A vending kiosk carries a sign of about 9 kg on its roof. Two of these parts keep it upright.

Datum: y runs back from the sign's flat steel back, z up from the roof, and x from the line of the roof fixings.

- The sign rises 480 mm above the roof. Support its back over at least the lower 300 mm.
- The roof offers an M5 thread at y = 31.5, and a frame rail that takes a 4.2 mm tapping screw at y = 423, both at x = 0.
- A person may shove the sign with 100 N, forward or back. At an upper corner, 400 mm from the middle, that puts up to 60 N m on one of these parts, which stand 260 mm apart.
- The sign comes off for transport, together with these parts, by the roof fixings alone.
- Indoor use, 400 pieces a year.

The worst shove gives one stay 60 N m. I spread it over the whole distance between the fixings, so that a screw sees only about 150 N.

An angle folded from 2 mm DC01 does this in one laser-cut piece. Its foot is 26 mm wide and 438 long, and carries both holes. Its web stands 320 high at the sign, where its edge is welded to the steel back, and falls to 30 mm by y = 182. From there on, the moment is at most 148 N × 256 mm = 37.9 N m. The angle's section modulus of about 460 mm³ makes that 82 MPa, still below yield.

The corner where the slope meets the low web is rounded to 20 mm, so that no notch sits at the most loaded place. The stay is coated after welding.

The model, in CadQuery:

```python
"""Sign stay."""

import cadquery as cq

SKIN = 1.5
TUBE = 40
WALL_Y = 460
HEAD_RAIL_Y = WALL_Y + SKIN + TUBE / 2  # middle of the frame rail that takes the tapping screw, from the cabinet's front
SIGN_Y, SIGN_FACE, SIGN_RIM = 12, 5, 40

CLEAR = {2.5: 2.9, 3: 3.4, 4: 4.5, 5: 5.5, 6: 6.6, 8: 9}
TAPPING_CLEAR = 4.8
SIGN_BACK = SIGN_Y + SIGN_FACE + SIGN_RIM + SKIN
SIGN_NUT_Y, STAY_T = 90, 2


def make_sign_stay():
    """An angle that runs back over the roof from the sign, its web raised to a gusset"""
    length, high, low = HEAD_RAIL_Y + 15 - SIGN_BACK, 320, 30
    bend = 2 * STAY_T  # outer radius
    angle = (
        cq.Workplane("XZ")
        .moveTo(-15, high)
        .lineTo(-15, bend)
        .tangentArcPoint((bend - 15, 0), relative=False)
        .lineTo(11, 0)
        .lineTo(11, STAY_T)
        .lineTo(bend - 15, STAY_T)
        .tangentArcPoint((STAY_T - 15, bend), relative=False)
        .lineTo(STAY_T - 15, high)
        .close()
        .extrude(-length)
    )
    above_gusset = (
        cq.Workplane("YZ", origin=(-15, 0, 0))
        .polyline([(25, high), (170, low), (length, low), (length, high)])
        .close()
        .extrude(STAY_T)
        .edges("|X")
        .edges(cq.selectors.NearestToPointSelector((STAY_T / 2 - 15, 170, low)))
        .fillet(20)
    )
    holes = (
        cq.Workplane("XY")
        .moveTo(0, SIGN_NUT_Y - SIGN_BACK)
        .circle(CLEAR[5] / 2)
        .moveTo(0, HEAD_RAIL_Y - SIGN_BACK)
        .circle(TAPPING_CLEAR / 2)
        .extrude(STAY_T)
    )
    return angle.cut(above_gusset).cut(holes)


result = make_sign_stay()
```
